This cap closes the top of a sprinkler's frame, steadies the arm's pivot pin, anchors the arm's spring and shields it from dirt.

Datum: z = 0 at the shoulders of two frame legs, pivot axis at x = 0. Each leg ends in an acetal stud, 3 mm in diameter and 5.5 mm long, at x = ±15. The steel pin is 4.8 mm in diameter from z = 1.2 to 13.4. The arm's hub turns on it up to z = −0.6.

The spring's coil is 19.5 mm outside, 17.7 mm inside with the arm at rest and 16.7 mm when fully wound. Its 0.9 mm wire ends at z = 4.9, turned inward to 5.4 mm radius, and pulls counterclockwise with up to 46 N mm. Seen from above, this end runs parallel to a radius 65° counterclockwise from the x-axis, 1.5 mm clockwise of it. The arm's drum, 16.2 mm across, reaches z = −10.5; within 21 mm of the axis, the rest of the arm sweeps below −12.

Assembly should not depend on which way round the cap goes. Expect sun, sand and 100 N sideways knocks. Quantity: 300,000 a year.

The studs and the spring come from below, so sockets and spring slots open downward and a straight-pull mould makes it in one shot. The material is UV-stabilised acetal, which takes press fits without cracking easily.

The sockets are bored 2.9 mm for the 3 mm studs, and the pin's hole is 4.75 mm, tight over 8 mm of pin. Legs, cap and pin then make a closed frame, which shares out a knock. How well it does so must be tested.

Inside, a guide ring of 16.2 mm diameter stands within the coil and clears it even when wound. It has two slots, half a turn apart, so the cap fits either way round.

The hood is 27 mm across with a lobe over each leg, 39.8 mm long in all, with 1.5 mm walls and 3° of draft. Its rim comes down to z = −10.3, level with the top of the arm's drum, and covers most of the spring.

The part in FreeCAD (millimetres):

```python
"""Cap. Here z = 0 is at its rim, 10.3 mm below the shoulders of the legs."""

import FreeCAD as App
import Part
from FreeCAD import Vector
from math import atan2, cos, pi, radians, sin, sqrt, tan

DRAFT, LEAST_DRAFT = 1, 0.6
EDGE = 0.4  # broken edges and lead-ins
SEAL_T = 1
WEAR_T = 1.5
HEAD_H = 6.5
FLANGE_T = 1.5
SLEEVE_L = 34.5
LIFT_FITTED = 5.5
COLLAR_LID = 1.5
BOSS_H = 30
STUD_X = 15
STUD_D = 3
STUD_Z = 56.5
PIN_HEAD_D = 4.8
PIN_TIGHT = 0.05
DRUM_D = 16.2
COIL_WIRE = 0.9
COIL_PITCH = 3.25
COIL_TURNS = 6.5
COIL_BEND = 1.5
COIL_START = 245
COIL_SEAT, SLOT_W = 9.8, 1.4  # the height of the spring's seat on the arm, and the width of the cap's slots
CAP_D, CAP_L, CAP_H, CAP_DRAFT, CAP_WALL, CAP_EDGE = 27, 39.8, 18.5, 3, 1.5, 0.8
CREASE_ANGLE, LOBE_X, LOBE_W, LOBE_R, RIM_RISE = 42, 18.6, 13.4, 2, 22
DISC_D, DISC_H = 14.8, 1
CAP_BOSS_Z, CAP_BOSS_D, GUIDE_WALL, CAP_SOCKET_D, CAP_SOCKET_BORE = 10.3, 7.8, 1.3, 6, STUD_D - 0.1
STACK_Z = HEAD_H + FLANGE_T
SLEEVE_Z = STACK_Z + 2 * SEAL_T + WEAR_T
LIFT_Z = SLEEVE_Z + SLEEVE_L + WEAR_T
BODY_Z = LIFT_Z + LIFT_FITTED + COLLAR_LID
ARM_Z = BODY_Z + BOSS_H
COIL_Z = ARM_Z + COIL_SEAT + COIL_WIRE / 2
CAP_Z = BODY_Z + STUD_Z - CAP_BOSS_Z
UP = Vector(0, 0, 1)


def slope(angle):
    return tan(radians(angle))


def joined(runs, z):
    """A closed wire at height z; runs of two points are lines, runs of three are arcs."""
    edges = []
    for run in runs:
        points = [Vector(x, y, z) for x, y in run]
        curve = Part.Arc(*points) if len(points) == 3 else Part.LineSegment(*points)
        edges.append(curve.toShape())
    return Part.Wire(edges)


def raised(plan, base, height, angle):
    """A plan extruded upward, narrowing by the draft angle; plan(inset) gives its runs, moved in by the inset."""
    lower = joined(plan(0), base)
    upper = joined(plan(height * slope(angle)), base + height)
    return Part.makeLoft([lower, upper], True, True)


def round_top(solid, radius):
    """The solid with the edges of its top face rounded."""
    top = max(solid.Faces, key=lambda face: face.CenterOfMass.z)
    return solid.makeFillet(radius, top.Edges)


def spring_slot(turn, side, floor, mouth):
    """The slot for a leg of the arm spring; the leg pulls on the wall next to the coil."""
    spread = 2 * (floor - mouth) * slope(LEAST_DRAFT)
    x, y = DRUM_D / 2 - 1, side * (COIL_BEND - COIL_WIRE / 2 + SLOT_W / 2)

    def plan(inset):
        dx, dy = (4 + spread) / 2 - inset, (SLOT_W + spread) / 2 - inset
        corners = [(x - dx, y - dy), (x + dx, y - dy), (x + dx, y + dy), (x - dx, y + dy)]
        return list(zip(corners, corners[1:] + corners[:1]))

    return raised(plan, mouth, floor - mouth, LEAST_DRAFT).rotated(Vector(0, 0, 0), UP, turn)


CREASE_X, CREASE_Y = CAP_D / 2 * cos(radians(CREASE_ANGLE)), CAP_D / 2 * sin(radians(CREASE_ANGLE))
LOBE_RISE = CAP_L / 2 - LOBE_X
LOBE_ARC = ((LOBE_W / 2) ** 2 + LOBE_RISE**2) / (2 * LOBE_RISE)  # radius of the cap's ends
FLANK = atan2(CREASE_Y - LOBE_W / 2, LOBE_X - CREASE_X)  # lean of the straight sides


def flank_end(centre, radius, inset):
    """Where a straight side, moved in by the inset, meets an arc about (centre, 0)."""
    away = (CREASE_X - centre) * sin(FLANK) + CREASE_Y * cos(FLANK) - inset
    along = sqrt(radius**2 - away**2)
    return centre + away * sin(FLANK) + along * cos(FLANK), away * cos(FLANK) - along * sin(FLANK)


def arc_points(centre, radius, start, end):
    """Start, middle and end of an arc, from its angles in radians."""
    return [(centre[0] + radius * cos(a), centre[1] + radius * sin(a)) for a in (start, (start + end) / 2, end)]


def cap_hood(inset):
    """The cap's outer form, or what lies an inset inside it."""
    corner_r = LOBE_R - inset / 2
    end_centre = CAP_L / 2 - LOBE_ARC
    # centres of the corner rounds: the lobe's lies inside the outline, the crease's outside
    lobe = flank_end(end_centre, LOBE_ARC - inset - corner_r, inset + corner_r)
    crease = flank_end(0, CAP_D / 2 - inset + corner_r, inset - corner_r)
    lobe_angle = atan2(lobe[1], lobe[0] - end_centre)
    crease_angle = atan2(crease[1], crease[0])
    flank_angle = pi / 2 - FLANK

    def plan(narrowed):
        end, side = CAP_L / 2 - inset - narrowed, CAP_D / 2 - inset - narrowed
        lobe_arc = arc_points(lobe, corner_r - narrowed, lobe_angle, flank_angle)
        crease_arc = arc_points(crease, -(corner_r + narrowed), flank_angle, crease_angle)
        quarter = [lobe_arc, [lobe_arc[-1], crease_arc[0]], crease_arc]
        mirrored = [[(-x, y) for x, y in reversed(run)] for run in reversed(quarter)]
        lobe_x, lobe_y = lobe_arc[0]
        crease_x, crease_y = crease_arc[-1]
        half = [[(lobe_x, -lobe_y), (end, 0), (lobe_x, lobe_y)]] + quarter
        half += [[(crease_x, crease_y), (0, side), (-crease_x, crease_y)]] + mirrored
        return half + [[(-x, -y) for x, y in run] for run in half]

    return raised(plan, 0, CAP_H - inset, CAP_DRAFT)


def under_cap():
    """All that lies below the cap's rim, which rises toward both ends."""
    start, end, far = CREASE_X + 0.2, CAP_L / 2 + 1, 60
    rise = (end - start) * slope(RIM_RISE)
    outline = [(-far, -far), (far, -far), (far, rise), (end, rise), (start, 0), (-start, 0), (-end, rise), (-far, rise), (-far, -far)]
    profile = Part.makePolygon([Vector(x, -far, z) for x, z in outline])
    return Part.Face(profile).extrude(Vector(0, 2 * far, 0))


roof, guide, socket = CAP_H - CAP_WALL, DRUM_D / 2, CAP_SOCKET_BORE / 2
root, spring_top = roof + 0.3, COIL_Z + COIL_PITCH * COIL_TURNS + COIL_WIRE / 2 - CAP_Z
narrowing = (root - CAP_BOSS_Z) * slope(DRAFT)
boss_base, boss_h = Vector(0, 0, CAP_BOSS_Z), root - CAP_BOSS_Z

# pin boss, sockets for the legs, and the spring's guide, slotted twice so that the cap fits either way round
inside = Part.makeCone(CAP_BOSS_D / 2 - narrowing, CAP_BOSS_D / 2, boss_h, boss_base)
socket_r, socket_end = CAP_SOCKET_D / 2 - narrowing, STUD_X + CAP_SOCKET_D


def socket_plan(inset):
    r = socket_r - inset
    return [
        [(STUD_X, -r), (socket_end, -r)],
        [(socket_end, -r), (socket_end + r, 0), (socket_end, r)],
        [(socket_end, r), (STUD_X, r)],
        [(STUD_X, r), (STUD_X - r, 0), (STUD_X, -r)],
    ]


leg_socket = raised(socket_plan, CAP_BOSS_Z, boss_h, -DRAFT)
spring_guide = Part.makeCone(guide - 0.1, guide, boss_h, boss_base)
spring_guide = spring_guide.cut(Part.makeCone(guide - GUIDE_WALL, guide - GUIDE_WALL - 0.1, boss_h, boss_base))
for turn in (0, 180):
    inside = inside.fuse(leg_socket.rotated(Vector(0, 0, 0), UP, turn))
    spring_guide = spring_guide.cut(spring_slot(COIL_START - 360 * COIL_TURNS + turn, -1, spring_top, CAP_BOSS_Z - 1))
inside = inside.fuse(spring_guide).common(cap_hood(CAP_WALL / 2))

cap = round_top(cap_hood(0), CAP_EDGE)
disc = Part.makeCylinder(DISC_D / 2, DISC_H, Vector(0, 0, CAP_H))
cap = cap.fuse(round_top(disc, CAP_EDGE))
room = round_top(cap_hood(CAP_WALL), EDGE)
cap = cap.cut(room).cut(under_cap()).fuse(inside)
for x in (-STUD_X, STUD_X):
    lead_in = Part.makeCone(socket + EDGE, socket, EDGE, Vector(x, 0, CAP_BOSS_Z))
    bore = Part.makeCylinder(socket, roof - CAP_BOSS_Z - EDGE, Vector(x, 0, CAP_BOSS_Z + EDGE))
    cap = cap.cut(lead_in.fuse(bore))
cap = cap.cut(Part.makeCylinder((PIN_HEAD_D - PIN_TIGHT) / 2, CAP_H + DISC_H + 2, Vector(0, 0, -1)))

result = cap.removeSplitter()
Part.show(result)
```
